We need the housing that carries a 6 W instrument behind a cabinet door. x and z run from the front's centre, y rearward from its display face.

- Door: front face at y 14, thickness 1 to 4, cut-out 152 x 77. The unit must hold itself there until two clamps are set.
- Clamps: enter both sides at z 0, through openings 4.5 long by 6 high at y 45 and 6.5 by 4 at y 71. Each pulls rearward with 67 N.
- Front frame: 156 x 76 inside (below z -6 only 151.4 wide between y 10 and 12), stops at y 10, side windows 15.5 high at z 2, y 4.3 to 10.2.
- Board: 144.6 wide, 1.6 thick, underside z -30.5, rear edge y 113.7. M3 screws from below at x -35.6 and 52, y 27 and 78; spacers 3.45 and 3 high.
- Rear connectors on the board: 85.3 x 8.6 at x -28; 25-pin D socket at x 44.

Rear face within y 125. Yearly: 20,000.

The housing must pass the cut-out, grip the door and take the clamps' pull. At 20,000 a year I mould it in ABS V0, as one sleeve with a closed rear, 2 mm walls and 0.5 degrees of draft. Its mouth measures 151 x 75.6.

Four tongues, slit free to y 38.5, carry 3.3 mm barbs. Their ramps suit every door thickness. They stay bent and will relax, so flanges 155.4 across bear on the door's front and take the clamps' pull. Ribs stiffen the side walls near the clamp openings.

Two hooks spring into the frame's windows. Grooves in the floor take most of each screw head's height; over the front heads the body is 76.0 high and still passes.

Ramps and flared rails guide the board's rear edge. Thirty-six slots, 1.6 high, vent the sides. Side slides form them together with the clamp openings; another slide forms the screw holes.

CAD program (build123d, mm):

```python
"""Case."""

import math
from build123d import *

WALL = 2
LEAST_DRAFT = 0.5
PLAY = 0.2
CORNER_R = 3
SIDES, SLOPE = (-1, 1), math.tan(math.radians(LEAST_DRAFT))
FRONT_W, FRONT_H, BEZEL_D, FLANGE_Y = 160, 80, 14, 10
STRIP_Y = 4.5
LATCH_Z = 2
LATCH_W = 12.5
LATCH_HOOK = 1.6
CASE_W, CASE_H, REAR_Y, COLLAR_Y, CASE_CHAMFER = 151, 75.6, 116, 41, 4
VENT_H, VENT_PITCH = 1.6, 3.3
VENTS = [(50, 9.2, 20), (91, 9.2, 30), (68, 24, 25)]  # y, z and length of each group of three
TONGUE_Z, TONGUE_W, TONGUE_TIP, TONGUE_ROOT = 25.4, 12.4, 14.5, 38.5
BARB_FOOT, BARB_H, BARB_Y = 1, 3.3, 19
BRIDGE_Y, BRIDGE_Z, BRIDGE_L, BRIDGE_PITCH, BRIDGE_SLIT = 99.5, 23, 24.5, 5, 1
RIB_Z, RIB_X = 14.7, 68
DOOR_FLANGE_W, DOOR_FLANGE_H, DOOR_FLANGE_T = 2.2, 74, 1.8
CLAMP_WINDOWS = [(45, 4.5, 6), (71, 6.5, 4)]  # y, length, height
BOARD_T = 1.6
MAIN_Z = -30.5
RAIL_X = 71
MAIN_TOP, INNER_Y = MAIN_Z + BOARD_T, REAR_Y - WALL
RAMP_PITCH = 42
FIX_X = (-35.6, 52)
LUG_Y = 27
SPACER_Y = 78
FIX_L = 8
FIX_HOLE = 3.4
GROOVE_W = 7
GROOVE_H = 1.7
TERMINAL_X = -28
TERMINAL_W = 85.3
TERMINAL_H = 8.6
DSUB_X = 44
DSUB_H = 12.5
DSUB_SCREWS = 47.04


def row(count, pitch, y=0):
    return [((n - (count - 1) / 2) * pitch, y) for n in range(count)]


def facing(y):
    """The plane at depth y that looks at the user."""
    return Plane.XZ.offset(-y)


def side_faces(part, plane):
    return [face for face in part.faces() if abs(face.normal_at().dot(plane.z_dir)) < 1e-6]


def between(u0, u1, v0, v1, mode=Mode.ADD):
    """A sketch rectangle by its four sides."""
    return Polygon((u0, v0), (u1, v0), (u1, v1), (u0, v1), align=None, mode=mode)


def ridge_z(y):
    """The top of the ridges in the case's floor, which rise with its draft."""
    return WALL + GROOVE_H - CASE_H / 2 + (y - FLANGE_Y) * SLOPE


def case_form(inset):
    """The case's outside, or with an inset its hollow."""
    with BuildPart() as form:
        for end, ease, size in ((COLLAR_Y, fillet, CORNER_R - inset), (REAR_Y, chamfer, CASE_CHAMFER - 0.6 * inset)):
            with BuildPart() as sleeve:  # a round-cornered collar fills the door's cut-out; behind it the edges are chamfered
                with BuildSketch(facing(FLANGE_Y)):
                    Rectangle(CASE_W - 2 * inset, CASE_H - 2 * inset)
                extrude(amount=FLANGE_Y + inset - end)
                draft(side_faces(sleeve, Plane.XZ), facing(FLANGE_Y), -LEAST_DRAFT)
                ease(sleeve.edges().group_by(Axis.Y)[1], size)
        fillet(form.faces().sort_by(Axis.Y)[-1].edges(), 0.5 if inset else 1)
        for x in FIX_X:  # grooves for the screw heads, which stand inside as ridges
            for y in (LUG_Y - GROOVE_W / 2 - inset, REAR_Y):
                half = GROOVE_W / 2 + inset + (y - LUG_Y) * SLOPE
                with BuildSketch(facing(y)):
                    between(x - half, x + half, -FRONT_H / 2, ridge_z(y) - WALL + inset)
            loft(mode=Mode.SUBTRACT)
    return form.part


def d_shape(width, height):
    with BuildSketch() as shape:
        Trapezoid(width, height, 80, rotation=180)
        fillet(shape.vertices(), 2.5)
    return shape.sketch


skin, hook = CASE_W / 2, FRONT_W / 2 - WALL + LATCH_HOOK
with BuildPart() as case:
    add(case_form(0))
    add(case_form(WALL), mode=Mode.SUBTRACT)
    with BuildSketch(facing(BEZEL_D)):  # flanges inside the bezel's rim bear on the door and take the clamps' pull
        between(skin - 1, skin + DOOR_FLANGE_W, -DOOR_FLANGE_H / 2, DOOR_FLANGE_H / 2)
        mirror(about=Plane.YZ)
    extrude(amount=DOOR_FLANGE_T)
    with BuildSketch(Plane.YZ):
        for y, z, length in VENTS:
            with Locations((y, z), (y, -z)), GridLocations(0, VENT_PITCH, 1, 3):
                Rectangle(length, VENT_H)
        with Locations((BRIDGE_Y, BRIDGE_Z), (BRIDGE_Y, -BRIDGE_Z)), GridLocations(0, BRIDGE_PITCH, 1, 2):
            Rectangle(BRIDGE_L, BRIDGE_SLIT)
        for y, length, height in CLAMP_WINDOWS:
            with Locations((y, 0)):
                Rectangle(length, height)
        with Locations((0, TONGUE_Z), (0, -TONGUE_Z)):  # slits that free the sprung door catches
            Rectangle(2 * TONGUE_TIP, TONGUE_W + VENT_H)
            with GridLocations(0, TONGUE_W + VENT_H, 1, 2):
                Rectangle(2 * TONGUE_ROOT, VENT_H)
    extrude(amount=CASE_W, both=True, mode=Mode.SUBTRACT)
    with BuildSketch(Plane.XY.offset(TONGUE_Z), Plane.XY.offset(-TONGUE_Z)):
        with Locations((skin, 0)):  # the barb's front ramp bears on the edge of a door 1 to 4 thick and draws the bezel up
            Polygon((-1, TONGUE_TIP), (BARB_FOOT, TONGUE_TIP), (BARB_H, BARB_Y), (BARB_H, BARB_Y + 0.5), (-1, BARB_Y + 10), align=None)
        mirror(about=Plane.YZ)
    extrude(amount=TONGUE_W / 2, both=True)
    with BuildSketch(Plane.XY.offset(LATCH_Z)):  # latches that spring into the bezel's windows
        Polygon((skin - WALL, FLANGE_Y), (skin - WALL, FLANGE_Y - 1.5), (skin + 0.7, FLANGE_Y - 2.5), (skin + 0.9, STRIP_Y + 0.5),
                (skin + 2.1, STRIP_Y + 0.5), (hook, FLANGE_Y - 2.8), (hook, FLANGE_Y), (skin + 2.2, FLANGE_Y),
                (skin - 0.5, BEZEL_D + 1), (skin - 1, FLANGE_Y), align=None)
        mirror(about=Plane.YZ)
    extrude(amount=LATCH_W / 2, both=True)
    with Locations(*[(side * hook, FLANGE_Y - 1.5, LATCH_Z) for side in SIDES]):  # pits for a screwdriver
        Cylinder(1.1, 1.2, rotation=(0, 90, 0), mode=Mode.SUBTRACT)
    with BuildSketch(facing(INNER_Y + 1)):  # ribs that stiffen the walls behind the latches and clamps
        with Locations((0, RIB_Z), (0, -RIB_Z)):
            between(RIB_X, skin - 1, -1.3, 1.3)
        mirror(about=Plane.YZ)
    extrude(amount=INNER_Y - BEZEL_D, taper=LEAST_DRAFT)
    with BuildSketch(*[Plane.YZ.offset(x) * Pos(INNER_Y, MAIN_Z) for x, _ in row(4, RAMP_PITCH)]):  # ramps under the board's rear edge
        Polygon((1, -5), (1, 0), (-2.5, 0), (-9, -5), align=None)
    extrude(amount=0.7, both=True)
    with BuildSketch(facing(INNER_Y + 1)):  # flared rails over its corners
        between(RAIL_X, RAIL_X + 3, MAIN_TOP, MAIN_TOP + 2.4)
        mirror(about=Plane.YZ)
    extrude(amount=8, taper=5)
    with Locations(*[(x, y, ridge_z(y)) for x in FIX_X for y in (LUG_Y, SPACER_Y)]):
        Cylinder(FIX_HOLE / 2, FIX_L, mode=Mode.SUBTRACT)
    with BuildSketch(facing(REAR_Y)):  # openings for the terminals and the IEC 60807-3 socket
        with Locations((TERMINAL_X, MAIN_TOP + TERMINAL_H / 2)):
            Rectangle(TERMINAL_W + 4 * PLAY, TERMINAL_H + 4 * PLAY)
        with Locations((DSUB_X, MAIN_TOP + DSUB_H / 2)):
            add(d_shape(42.5, 11))
            with Locations(*row(2, DSUB_SCREWS)):
                Circle(1.75)
    extrude(amount=WALL, mode=Mode.SUBTRACT)

result = case.part
```
